The first reduction in a snow robot's wheel drive needs its large spur wheel, 60 a year. It meshes with a motor pinion of module 1, 13 teeth, profile shift +0.4 and 13 mm face, at a centre distance of 47.5 mm. It sits on a shaft with a plain ground seat of 14.03 mm, 13 mm long, against the shoulder of the next pinion. From that shoulder, another gear's face begins 3 mm beyond, and a bearing boss lies 14 mm back on the seat's side. The motor gives 0.67 N m for long periods and 1.9 N m at peak, in cold-weather grease, forward and reverse.

A centre distance of 47.5 mm at module 1 leaves 82 teeth, with a shift of -0.4 to match the pinion. The peak torque is 1.9 × 82 / 13 = 12 N m.

The seat has no keyway, and needs none. A 14 mm ground bore on 14.03 mm grips with roughly 180 MPa, which holds about 50 N m even at a friction of 0.1.

At peak the teeth carry 1.9 / 0.0065 = 290 N. On a 10 mm face that is about 75 MPa at the root, so the hardening of 16MnCr5 is there for wear. The blank is turned and drilled, then hobbed, hardened and ground in its bore.

A 1 mm collar meets the shoulder and keeps the teeth 4 mm from the neighbouring gear. Six 17 mm holes lighten the web. They leave nearly 6 mm of rim under the teeth and 9.5 mm round the bore, which the press fit needs.

CAD program (CadQuery, mm):

```python
"""Fast gear. The shaft's shoulder is at z = -3, and the seat runs from it toward -z."""

import math
import cadquery as cq

FAST = (1, 13, 82, 0.4)
BACKLASH = 0.06  # off each wheel
FAST_GEAR_Z = (-14, -3)
FAST_GEAR_FACE = 10
FAST_GEAR_BORE = 14
FAST_GEAR_HOLES = (6, 25, 17)


def teeth(sketch, module, count, shift):
    """The outline of a 20 degree involute gear, with a tooth on the x axis."""
    angle, pitch = math.radians(20), module * count / 2
    base, root, tip = pitch * math.cos(angle), pitch - module * (1.25 - shift), pitch + module * (1 + shift)
    involute = lambda a: math.tan(a) - a
    thick = module * (math.pi / 2 + 2 * shift * math.tan(angle)) - BACKLASH
    half = lambda r: thick / (2 * pitch) + involute(angle) - involute(math.acos(min(base / r, 1)))
    polar = lambda r, a: (r * math.cos(a), r * math.sin(a))
    low = max(base, root)
    middle = (2 * low + tip) / 3
    sketch = sketch.moveTo(*polar(low, -half(low)))
    for k in range(count):
        mid, after = math.tau * k / count, math.tau * (k + 1) / count
        sketch = (
            sketch.threePointArc(polar(middle, mid - half(middle)), polar(tip, mid - half(tip)))
            .threePointArc(polar(tip, mid), polar(tip, mid + half(tip)))
            .threePointArc(polar(middle, mid + half(middle)), polar(low, mid + half(low)))
            .threePointArc(polar(root, (mid + after) / 2), polar(low, after - half(low)))
        )
    return sketch.close()


def fast_gear_hub_profile():
    (low, high), r = FAST_GEAR_Z, FAST_GEAR_BORE / 2
    return [(r + 0.5, low), (14, low), (14, high), (r + 0.5, high), (r, high - 0.5), (r, low + 0.5)]


count, radius, d = FAST_GEAR_HOLES
hub = cq.Workplane("XZ").polyline(fast_gear_hub_profile()).close().revolve(360, (0, 0, 0), (0, 1, 0))
rim = (
    teeth(cq.Workplane("XY", origin=(0, 0, FAST_GEAR_Z[0])), FAST[0], FAST[2], -FAST[3])
    .moveTo(0, 0)
    .circle(13)
    .polarArray(radius, 0, 360, count)
    .circle(d / 2)
    .extrude(FAST_GEAR_FACE)
)

result = hub.union(rim)
```
